- Clamps the outer ring of a motor's fixed ball bearing against a lip in its steel seat.
- Datum: the bearing's side face, z = 0, z away from the bearing.
- Seat: internal thread M74 x 1, usable from z = 3 to 8. Between thread and bearing lies a relief of 74.5, which narrows to 72 at the bearing.
- Bearing: the outer ring's face runs from 59.4 to 72 across, with 1 mm rounded corners. The seal inside it must not be touched.
- Brake body: a fixed wall at z = 8.5.
- A shaft, 40 across, turns through the middle.
- Load: 500 N along the shaft either way, with shocks. It must not work loose.
- It is fitted and tightened from the brake's side, before the brake is there.
- Up to 120 °C, dry. 3,000 a year.

Only 8.5 mm lies between bearing and brake, so the ring must be thin and be driven from its face. It is 8 long, which leaves 0.5 mm to the brake.

Turned from 11SMnPb30 tube, it has nose and thread cut in one chucking, so the nose runs square to the thread and presses evenly. The nose is 71 across and 60 inside. It bears on the outer ring alone and clears both the seal and the 72 mm bore.

The M74 x 1 thread is 5 long. Tightened with 80 N m it clamps with about 7.5 kN at a friction of 0.14, some fifteen times the 500 N. Thread locker secures it.

Four blind holes, 3 across and 4 deep at radius 33, take a pin driver. Each pin then pushes with 80 / (4 × 0.033) = 606 N. Hex flats would need height that is not there.

CAD program (CadQuery, mm):

```python
"""Clamping ring. Screws into the rear bearing's seat; its nose bears on the outer ring alone.
Here z = 0 is the face with the driver's holes, and z runs toward the bearing, which lies at z = 8: the brief counts the other way, from the bearing."""

import math
import cadquery as cq

DRILL_POINT = 140
CLAMP_D = 74
CLAMP_BORE = 60
CLAMP_L, CLAMP_THREAD_L, CLAMP_NOSE_D, CLAMP_CHAMFER = 8, 5, 71, 0.75
CLAMP_HOLES, CLAMP_HOLE_D, CLAMP_HOLE_R, CLAMP_HOLE_DEPTH = 4, 3, 33, 4  # for a pin driver


def tan(degrees):
    return math.tan(math.radians(degrees))


def turned(*outline):
    """A body of revolution about z. Each corner is (diameter, z)."""
    return (
        cq.Workplane("XZ")
        .polyline([(d / 2, z) for d, z in outline])
        .close()
        .revolve(360, (0, 0), (0, 1))
    )


def drilled(d, depth):
    """A blind hole up from z = 0, with the drill's point."""
    return turned((0, 0), (d, 0), (d, depth), (0, depth + d / 2 / tan(DRILL_POINT / 2)))


c = CLAMP_CHAMFER
ring = turned(
    (CLAMP_BORE, 0),
    (CLAMP_D - 2 * c, 0),
    (CLAMP_D, c),
    (CLAMP_D, CLAMP_THREAD_L - c),
    (CLAMP_NOSE_D, CLAMP_THREAD_L + c),
    (CLAMP_NOSE_D, CLAMP_L),
    (CLAMP_BORE, CLAMP_L),
)
holes = (
    cq.Workplane("XY")
    .polarArray(CLAMP_HOLE_R, 0, 360, CLAMP_HOLES)
    .eachpoint(drilled(CLAMP_HOLE_D, CLAMP_HOLE_DEPTH).val())
)

result = ring.cut(holes)
```
